This part carries a toy robot's leg and swings it. Datum: the robot's middle, outward along the hip axis.

- Bearing in the pelvis: 6.2 mm bore, from 13.0 to 17.8 mm.
- A 3 mm steel axle, shared with the other hip, reaches 27.4 mm.
- A rod passes inside 9.6 mm. Its 3 mm pin, from 9.6 to 12.4 mm and 8.3 mm behind the axis, must push the leg 16 degrees forward as it moves down. Its underside travels from 4.35 above the axis to 0.65 below.
- Stops in the pelvis, from 10.6 mm outward: one 1.6 mm above the axis, from 11.5 mm behind it; one 5.9 mm below, allowing 20 degrees.
- The leg's socket lies from 30.2 to 33.8 mm, where it has its floor. It narrows from 5.3 × 5.9 to 3.9 × 3.9 mm. It is formed along a line leaning 14 degrees up and 9 degrees sideways from the hip axis. A 2 × 6 tapping screw seats at 35.4 mm.
- A child's twist: 0.34 N m.
- 200,000 a year.

Pin, stops, bearing and leg all meet on one axis, so a single acetal moulding joins them without play between pieces. It also runs dry against the pelvis.

The finger is 3.2 mm thick, to rest under the upper stop, and 13 mm long, to reach both stops. The twist puts 0.34/0.0115 = 30 N on it. At the section of 2.5 × 3.2 mm, 5 mm from the stop, that gives 35 MPa, and about 39 at the lower stop, where only the tip touches. Toward the hub the finger thickens.

The 6 mm journal runs between two collars of 8 mm, which hold it endways with 0.5 mm of float. The bore of 3.06 mm takes the shared axle and ends where the screw's pilot begins.

A wedge carries the leg. It narrows from 5.2 × 5.8 to 3.96 × 4.02 mm, so that the screw can pull it tight. A wedge as long as the socket would meet its floor while each face still stood 0.05 mm clear, and the leg could rock. The steeper faces need 0.05/tan 15.5° = 0.18 mm more travel, so the tip ends at 33.4 mm, 0.4 mm short of the floor, and 0.22 mm is left when they bear. The other two faces then stand 0.05 − 0.18 × tan 11° = 0.015 mm clear. Its faces lean 11 and 15.5 degrees, more than the 9 and 14 at which the leg's socket is formed, so the socket still releases from its mould.

The part in CadQuery (millimetres):

```python
"""Hip spindle."""

import math
import cadquery as cq

WALL = 1.5
DEEP_DRAFT = 0.6
SMALL_SCREW = (2, 6)  # tapping screws: diameter and length
ROD_X, ROD_THICK = 8.6, 2
HIP_FINGER = 13
HIP_JOURNAL = 6
FINGER_THICK = 3.2
HIP_AXLE, HIP_SHANK = (3, 54.8), 6.8  # one steel rod runs through both spindles, so that the legs can't sag
PELVIS_HALF = 14.5


def turned(profile):
    """A profile of (radius, place along the axis), revolved."""
    return cq.Workplane("XY").polyline([(h, r) for r, h in profile]).close().revolve(360, (0, 0), (1, 0))


def hole(d, start, end, lead, draft=0):
    """A hole from start to end, with a lead-in at its mouth."""
    way = math.copysign(1, end - start)
    tip = d / 2 - math.tan(math.radians(draft)) * abs(end - start)
    return turned([(0, start), (d / 2 + lead, start), (d / 2, start + way * lead), (tip, end), (0, end)])


HIP_KEY = (30.2, 33.8)
HIP_TIP = HIP_KEY[1] - 0.4  # short of the socket's floor, so that the screw can pull the wedge tight
HIP_COLLAR = (8, 18, 20.6)


def hip_key():
    """A wedge whose socket releases both along the hip axis and along the leaning line at which the leg is formed."""
    def taper(plane, base, tip):
        (a, b), u, v = HIP_KEY, base / 2, tip / 2
        return cq.Workplane(plane).polyline([(a, -u), (b, -v), (b, v), (a, u)]).close().extrude(5, both=True)

    return taper("XY", 5.2, 3.8).intersect(taper("XZ", 5.8, 3.8))


inner, outer = ROD_X + ROD_THICK / 2 + 0.6, PELVIS_HALF - WALL - 0.3
d, x0, x1 = HIP_COLLAR

spindle = turned([(0, inner), (d / 2, inner), (d / 2, outer), (HIP_JOURNAL / 2, outer), (HIP_JOURNAL / 2, x0), (d / 2, x0), (d / 2, x1 - 0.8), (HIP_SHANK / 2, x1),
                  (HIP_SHANK / 2, HIP_AXLE[1] / 2), (2.6, HIP_KEY[0]), (0, HIP_KEY[0])])  # the shank reaches into the leg

finger = [(1.5, 3), (HIP_FINGER / 2, FINGER_THICK / 2), (HIP_FINGER, FINGER_THICK / 2)]
spindle = spindle.union(
    cq.Workplane("YZ", origin=(inner, 0, 0))
    .polyline([*finger, *((y, -z) for y, z in reversed(finger))])
    .close()
    .extrude(outer - inner)
)

spindle = (
    spindle.union(hip_key())
    .cut(cq.Workplane("YZ", origin=(HIP_TIP, 0, 0)).rect(5, 5).extrude(HIP_KEY[1] + 1 - HIP_TIP))  # cuts the tip back and leaves the faces as they are
    .cut(hole(HIP_AXLE[0] + 0.06, inner, HIP_KEY[1] - SMALL_SCREW[1], lead=0.3))
    .cut(hole(round(0.8 * SMALL_SCREW[0], 1) + 0.04, HIP_TIP, HIP_TIP - SMALL_SCREW[1], lead=0.2, draft=DEEP_DRAFT))
)

result = spindle
```
